This piece carries the coil of a tiny pilot magnet and guides its armature. 280,000 are needed a year.

Datum: the magnet's axis, with z = 0 on the lower yoke leg's inner face; mm.
- Yoke: upper leg's inner face at z 10, web at y 4.4; lower leg ends at y −3.1. The housing leaves 8 in width.
- Winding: 2,450 turns of 0.05 wire, copper fill 58 % at most.
- A steel pole, 3.73 across, enters from below to z 4.57; a steel sleeve's 4.73 foot enters from above to z 9. O-rings of 0.6 cord seal both here against 7 bar.
- The armature, 3.6 across, moves 0.15 above the pole. It should run clear of the sleeve's 3.9 bore, and vent air must pass it.
- Two 0.5 square pins at x ±1, y −6.25 rise 2.3 from z −0.8; the wire is soldered to them.
- −5 to 50 °C.

The winding decides the proportions. Its copper fills 2,450 × 0.00196 = 4.8 mm², so the space of 1.2 × 7 mm is 57 % full. That leaves a barrel of 5.4 mm between flanges of 7.8 mm.

PBT-GF30 is moulded because it takes up little water, which would change the guide's size, and bears brief soldering. The mould's halves part across the axis to free the winding space.

Four flats, 3.75 mm apart, guide the armature with 0.075 mm a side. The sleeve is 0.15 mm away; a tipped armature may touch it. Between the flats the bore widens to 3.9 mm and lets vent air by.

The flanges are 1.5 mm thick to hold ring seats 0.8 mm deep. Each seat leaves 0.445 mm for the 0.6 mm cord.

A tongue below the winding carries the pins. Its 0.65 mm holes grip their 0.71 mm diagonals, and 1.1 mm of each tail stands free for solder.

The model, in FreeCAD:

```python
"""Bobbin. Four flats in its bore keep the armature off the steel unless it tips, and the vent air passes between them. The terminals stay below the winding.
The lower yoke leg's inner face, the brief's z = 0, is at z = 2 here."""

import FreeCAD as App
import Part
from FreeCAD import Vector

COIL_PITCH = 2
PILOT_YS = (82, 96.5)
CONTACT_Y = sum(PILOT_YS) / 2
FLOOR_H = 1.2
YOKE_T = 0.8
YOKE_TOP = 12.8
COIL_D, COIL_BORE, COIL_ZS, PINS_Y = 7.8, 5.4, (3.5, 10.5), PILOT_YS[0] - CONTACT_Y + COIL_PITCH / 2
TUBE = 3.9
SPIGOT = 4.7
SLEEVE_ZS = (11, 14.5)
POLE_D = 3.7


def disc(d, z0, z1, x=0, y=0):
    return Part.makeCylinder(d / 2, z1 - z0, Vector(x, y, z0))


def turned(*steps):
    """A round piece about z from steps (diameter, z0, z1), given from below."""
    pieces = [disc(*step) for step in steps]
    return pieces[0].multiFuse(pieces[1:])


low, high, flats = FLOOR_H + YOKE_T, YOKE_TOP - YOKE_T, POLE_D + 0.05

bobbin = turned((COIL_D, low, COIL_ZS[0]), (COIL_BORE, *COIL_ZS), (COIL_D, COIL_ZS[1], high))

outline = [(PINS_Y - 0.9, FLOOR_H), (-3.3, FLOOR_H), (-3.3, low), (-3, low), (-3, 3.2), (-5, 3.2), (-5, 2.4), (PINS_Y - 0.9, 2.4)]
points = [Vector(-2, y, z) for y, z in outline]
terminal_block = Part.Face(Part.makePolygon(points + points[:1])).extrude(Vector(4, 0, 0))
bobbin = bobbin.fuse(terminal_block).removeSplitter()

bore = disc(TUBE, low, SLEEVE_ZS[0]).common(
    Part.makeBox(flats, flats, SLEEVE_ZS[0] - low, Vector(-flats / 2, -flats / 2, low))
)
cores = [bore, disc(SPIGOT + 0.1, SLEEVE_ZS[0] - 0.1, high)]
for z, d in ((low, POLE_D), (high - 0.8, SPIGOT)):  # seats of the rings on pole and sleeve
    cores.append(disc(d + 0.92, z, z + 0.8))
for x in (-COIL_PITCH / 2, COIL_PITCH / 2):
    cores.append(disc(0.65, FLOOR_H, 2.4, x, PINS_Y))
for core in cores:
    bobbin = bobbin.cut(core)

result = bobbin.removeSplitter()
Part.show(result)
```
